Two copper terminals join the weld supply to a welding head, at 4 V, 150 A rms and pulses of 2.4 kA. Design the block that holds them and keeps them off the earthed frame. 30 a year.

Datum: midway between two M5 threads, 36 mm apart, in the rear face of an earthed plate.

- Terminals: 44 wide, 42 high, 5 mm thick; centres 29 mm to each side, 40 down. Each has M5 holes 15 mm above and below its centre.
- Cable lugs: M8 screws 17 and 41 mm from the middle. The screws reach 10 mm behind the terminal, into loose nuts 13 mm across flats.
- Cables, 10 mm thick: supply downward at 17, weld leads upward at 41. Their axes lie 6.5 mm off the terminals' faces.
- A cover meets the block on those axes; M4 screws in the middle, 16 and 69 down. Both must grip the supply cables.

The hood's opening is 116 mm wide.

The block must insulate, hold threads and stand warm terminals. Glass-epoxy laminate does all three, and at 30 a year it is milled, not moulded.

It is 112 mm wide and 29.5 mm thick. Each terminal lies in its own recess, 46 x 52 mm, with a 12 mm wall between the two. A narrower tab rises to the frame's screws. Their heads are earthed, and 9 mm of laminate separates their holes from the recesses.

The floor is 18 mm thick. Pockets 13.3 mm wide and 14 mm deep keep the M8 nuts from turning, give the screws 4 mm to spare and leave 4 mm of laminate behind. The nuts pull against the copper itself, so no plastic lies in the current joint to creep and loosen it.

Grooves for the weld leads are 5.5 mm deep. Those for the supply cables are 4.5 mm, and with an equal groove in the cover they squeeze a 10 mm cable to 9 mm. A tug then stops at the grip, not at the lug.

The part in CadQuery (millimetres):

```python
"""Terminal insulator. Its origin lies on the plate's rear face, midway between the terminals and 40 below the datum; y points up, z away from the plate."""

import cadquery as cq

POCKET_R = 5.5
LEAD_X, LEAD_D, LEAD_GRIP = 41, 10, 1  # the weld leads' distance from the middle, the cables' thickness, and how far a supply cable is squeezed
TERMINAL_Z = 336
TERMINAL_T = 5
TERMINAL_LUGS = 24
TERMINAL_BOLTS = 30
BOX_W, BOX_UP, BOX_DOWN, BOX_FLOOR, BOX_TAB, BOX_BOLTS, BOX_BOLT_Z, BOX_SINK = 112, 31, 36, 18, (56, 50), 36, 376, 19  # the terminals' insulator
BOX_ROOM = (46, 52)
NUT_TRAP = (13.3, 18)
NUT_TRAP_DEEP = 14
BOX_LID_BOLTS = (-29, 24)
LUG_AXIS = 6.5
PITCH = {3: 0.5, 4: 0.7, 5: 0.8, 6: 1, 8: 1.25}
CLEAR = {3: 3.4, 4: 4.5, 5: 5.5, 6: 6.6, 8: 9}
SINK_D = {3: 6, 4: 8, 5: 9.5, 6: 11}

POLES = [(k * (LEAD_X - TERMINAL_LUGS / 2), 0) for k in (1, -1)]  # the right and the left terminal, seen from behind
TERMINAL_HOLES = [(0, k * TERMINAL_BOLTS / 2) for k in (-1, 1)]
BOX_T = BOX_FLOOR + TERMINAL_T + LUG_AXIS  # insulator and cover part on the cables' axes
BOX_HOLES = [(k * BOX_BOLTS / 2, BOX_BOLT_Z - TERMINAL_Z) for k in (-1, 1)]


def tap(body, places, m, deep):
    """Blind threads, with the core hole two pitches deeper."""
    return body.pushPoints(places).cboreHole(m - PITCH[m], m, deep, deep + 2 * PITCH[m])


floor = cq.Workplane("XY", origin=(0, 0, BOX_FLOOR))
top = cq.Workplane("XY", origin=(0, 0, BOX_T))

side = [(BOX_W / 2, -BOX_DOWN), (BOX_W / 2, BOX_UP), (BOX_TAB[0] / 2, BOX_UP), (BOX_TAB[0] / 2, BOX_TAB[1])]
block = (
    cq.Workplane("XY")
    .polyline(side + [(-x, y) for x, y in reversed(side)])
    .close()
    .extrude(BOX_T)
    .edges("|Z and (<X or >X or >Y)")
    .fillet(3)
    .edges(cq.selectors.BoxSelector((-BOX_TAB[0] / 2 - 1, BOX_UP - 1, 0), (BOX_TAB[0] / 2 + 1, BOX_UP + 1, BOX_T)))
    .fillet(POCKET_R)
)

# A room for each pole, with a way for its lead above and a groove that grips its supply cable below
rooms = floor.pushPoints(POLES).rect(*BOX_ROOM).extrude(BOX_T - BOX_FLOOR).edges("|Z").fillet(POCKET_R)
lead_x = LEAD_X
cable_x = LEAD_X - TERMINAL_LUGS
block = (
    block.cut(rooms)
    .copyWorkplane(top)
    .pushPoints([(k * lead_x, BOX_UP / 2) for k in (1, -1)])
    .rect(LEAD_D + 1, BOX_UP)
    .cutBlind(-(LEAD_D + 1) / 2)
    .pushPoints([(k * cable_x, -BOX_DOWN / 2) for k in (1, -1)])
    .rect(LEAD_D + 1, BOX_DOWN)
    .cutBlind(-(LEAD_D - LEAD_GRIP) / 2)
)

block = tap(block.copyWorkplane(floor), [(x + u, v) for x, _ in POLES for u, v in TERMINAL_HOLES], 5, 12.5)

# keeps an M8 nut from turning
nut_traps = (
    floor.pushPoints([(x + k * TERMINAL_LUGS / 2, 0) for x, _ in POLES for k in (-1, 1)])
    .rect(*NUT_TRAP)
    .extrude(-NUT_TRAP_DEEP)
    .edges("|Z")
    .fillet(4.5)
)
block = block.cut(nut_traps)

block = block.copyWorkplane(top).pushPoints(BOX_HOLES).cboreHole(CLEAR[5], SINK_D[5], BOX_SINK)
block = tap(block, [(0, y) for y in BOX_LID_BOLTS], 4, 12.5)

result = block
```
